The plate at the front of a guided air cylinder carries the customer's tooling. Its centre and outer face are the datum.

Behind it, two 12 mm shafts at 26 mm left and right end 6 mm from the outer face. Each has an M6 thread for a low-head screw, head 10 × 4 mm. They must locate the plate. In the centre a 10 mm piston rod, with upright flats 8 mm apart, ends at the same depth; its M5 screw has an 8.5 × 3.5 mm head. The rod runs in its own bush, so the plate must not force it sideways.

Tooling bolts flat on the outer face with four M5 screws, 60 mm across by 22 mm high, and two 4 mm dowels 26 mm apart on the centreline. It changes often. The load is 111 N across and 314 N of push. The cylinder's body begins 10 mm behind the outer face. Room is 80 × 36 mm; 2,000 a year.

Tool changes wear threads, so the plate is mild steel with M5 threads through its full 8 mm. Aluminium would be lighter but its threads would wear sooner. It is milled from flat bar in two set-ups and blackened. At 8 mm it leaves a 2 mm gap to the body.

The shafts stand in bored 12 H7 seats, 2 mm deep, which fix the plate's position and that of its dowel holes. The rod gets a slot instead, 8.2 mm wide and 14.5 mm long. It holds the flats while the screw is tightened, yet lets the rod settle where its own bush puts it.

Counterbores 4.1 mm deep sink all three screw heads below the tooling face. Between them and the seats 1.9 mm remains. The outline is 72 × 32 mm, enough to surround the tooling holes.

CAD program (build123d, mm):

```python
"""Tool plate. Working face on z = 0, the long side along y."""

from build123d import *

EDGE = 0.3
SHAFT_Y = 26
SIDES = (-SHAFT_Y, SHAFT_Y)
M5 = 5
DOWEL_D = 4
PLATE_W = 72
PLATE_H = 32
PLATE_T = 8
PLATE_R = 0.5
PILOT_DEPTH = 2  # the shafts stand in bored 12 H7 seats, which locate the plate and its dowel holes
ROD_SLOT_L, ROD_SLOT_PLAY = 14.5, 0.2  # a slot holds the rod by its flats against its screw, and lets it follow its own bush
M6_CLEAR, CBORE_D, M5_CLEAR, ROD_CBORE_D, CBORE_DEPTH = 6.6, 11, 5.5, 9.5, 4.1
TOOL_PITCH_W, TOOL_PITCH_H, TOOL_DOWEL_Y = 60, 22, 13  # M5 and dowel holes for the tooling
SHAFT_D = 12
FLAT_DEPTH = 1
ROD_D = 10
ROD_FLATS = ROD_D - 2 * FLAT_DEPTH


def half_section(outline):
    """A sketch beside the z axis, from (diameter, z) corners."""
    with BuildSketch(Plane.XZ) as sketch:
        Polygon(*[(d / 2, z) for d, z in outline], align=None)
    return sketch.sketch


def pocket(d, depth, edge=EDGE):
    """A flat-bottomed hole down from z = 0, with its lead-in."""
    with BuildPart(mode=Mode.PRIVATE) as hole:
        revolve(half_section([(0, 0), (d + 2 * edge, 0), (d, -edge), (d, -depth), (0, -depth)]), Axis.Z)
    return hole.part


face, back = Plane((0, 0, 0), (1, 0, 0), (0, 0, -1)), Plane.XY.offset(PLATE_T)
with BuildPart() as plate:
    with BuildSketch():
        RectangleRounded(PLATE_H, PLATE_W, PLATE_R)
    extrude(amount=PLATE_T)
    chamfer(plate.edges().filter_by(Plane.XY), EDGE)
    for places, clear, counterbore in ((SIDES, M6_CLEAR, CBORE_D), ((0,), M5_CLEAR, ROD_CBORE_D)):
        with Locations(*[face * Pos(0, y) for y in places]):
            Hole(clear / 2)
            add(pocket(counterbore, CBORE_DEPTH), mode=Mode.SUBTRACT)
    with Locations(*[back * Pos(0, y) for y in SIDES]):
        add(pocket(SHAFT_D, PILOT_DEPTH), mode=Mode.SUBTRACT)
    with BuildSketch(back):
        SlotOverall(ROD_SLOT_L, ROD_FLATS + ROD_SLOT_PLAY)
    extrude(amount=-PILOT_DEPTH, mode=Mode.SUBTRACT)
    chamfer(plate.edges(Select.LAST).group_by(Axis.Z)[-1], EDGE)
    for side in (face, back):
        with Locations(side):
            with GridLocations(TOOL_PITCH_H, TOOL_PITCH_W, 2, 2):
                CounterSinkHole(M5 / 2, M5 / 2 + EDGE, counter_sink_angle=90)
            with GridLocations(0, 2 * TOOL_DOWEL_Y, 1, 2):
                CounterSinkHole(DOWEL_D / 2, DOWEL_D / 2 + EDGE, counter_sink_angle=90)

result = plate.part
```
